A motor's screw shaft must be kept against its front bearing while the load pulls it back with 4.9 N. This part pushes on the shaft's rear end with about 6 N. It lies on the motor's flat rear face, the datum, which is Ø15. Two M1.2 screws with Ø2.5 heads hold it, 11.6 mm apart on a level line through the axis.

The shaft pushes back through a hard Ø5 disc, whose outer face stands 0.08 mm below the datum at the axis, give or take 0.025 mm. That scatter may change the force by 1 N at most. In a crash, and at the end of each homing run, which stalls with about 12 N on the shaft, the disc may move 0.08 mm outward and must then be stopped. Nothing may stand out beyond the screw heads, 0.7 mm high. 30,000 are wanted each year.

One stamping in full-hard 301 strip, 0.3 mm thick, is both spring and cover. A tapered tongue is cut free inside a Ø14.8 plate. Its root lies 3.4 mm above the axis, and its end 1.1 mm below.

The plate is held only at its two screws, so the band behind the root twists too. Together they give about 29 N/mm, and 0.025 mm of scatter costs 0.7 N. At work the tongue leans in by 1.5°; free, it is set 3.8° further. The press is adjusted on sample plates of each coil until the force is right.

Across the 3.6 mm root the stress is 6 × 6 × 3.4 / (3.6 × 0.3²) = 378 MPa. With the disc on its stop the tongue bears 6 + 0.08 × 29 = 8.3 N, so each homing run takes the root from 378 to 523 MPa and back. It is higher at the ends of the slit, so these are rounded to the 0.6 mm slit's full width; a fatigue test must confirm them.

When the tongue has given 0.08 mm, the disc's rim lands on the plate beside the slit, which it overlaps by 0.7 mm.

The model, in build123d:

```python
"""Spring plate. The tongue is set toward -z and presses the thrust disc on the shaft's domed end.
The whole plate is the spring: only the two screws hold it, so the band behind the tongue's root twists and lifts."""

from build123d import *

SPRING_D, SPRING_T = 14.8, 0.3
TONGUE_ROOT, TONGUE_TIP = 3.4, 1.1  # above and below the axis
TONGUE_ROOT_W, TONGUE_TIP_W, SLIT_W = 3.6, 1.8, 0.6
TONGUE_ANGLE, TONGUE_BEND_R = 1.5, 1.2
TONGUE_BEND = TONGUE_ROOT - 0.3
COVER_SPACING = 11.6
COVER_PASS_D = 1.5
COVER_HOLES = [(-COVER_SPACING / 2, 0), (COVER_SPACING / 2, 0)]


def tongue_outline(grow):
    """The tongue's corners; with grow, those of the slit's outer edge."""
    return [(-TONGUE_ROOT_W / 2 - grow, TONGUE_ROOT), (-TONGUE_TIP_W / 2 - grow, -TONGUE_TIP - grow),
            (TONGUE_TIP_W / 2 + grow, -TONGUE_TIP - grow), (TONGUE_ROOT_W / 2 + grow, TONGUE_ROOT)]


with BuildPart() as plate:
    with BuildSketch():
        Circle(SPRING_D / 2)
        Polygon(*tongue_outline(SLIT_W), align=None, mode=Mode.SUBTRACT)
        with Locations(*[(i * (TONGUE_ROOT_W + SLIT_W) / 2, TONGUE_ROOT) for i in (-1, 1)]):  # round ends against cracks
            Circle(SLIT_W / 2, mode=Mode.SUBTRACT)
        with Locations(*COVER_HOLES):
            Circle(COVER_PASS_D / 2, mode=Mode.SUBTRACT)
    extrude(amount=SPRING_T)
    with BuildPart() as tongue:
        with BuildSketch(Plane.YZ):
            with BuildLine():
                root = Line((TONGUE_ROOT, SPRING_T / 2), (TONGUE_BEND, SPRING_T / 2))
                knee = JernArc(root @ 1, root % 1, TONGUE_BEND_R + SPRING_T / 2, TONGUE_ANGLE)
                PolarLine(knee @ 1, SPRING_D / 2, direction=knee % 1)
            trace(line_width=SPRING_T)
        extrude(amount=TONGUE_ROOT_W, both=True)
        with BuildSketch():
            Polygon(*tongue_outline(0), align=None)
        extrude(amount=1, both=True, mode=Mode.INTERSECT)

result = plate.part
```
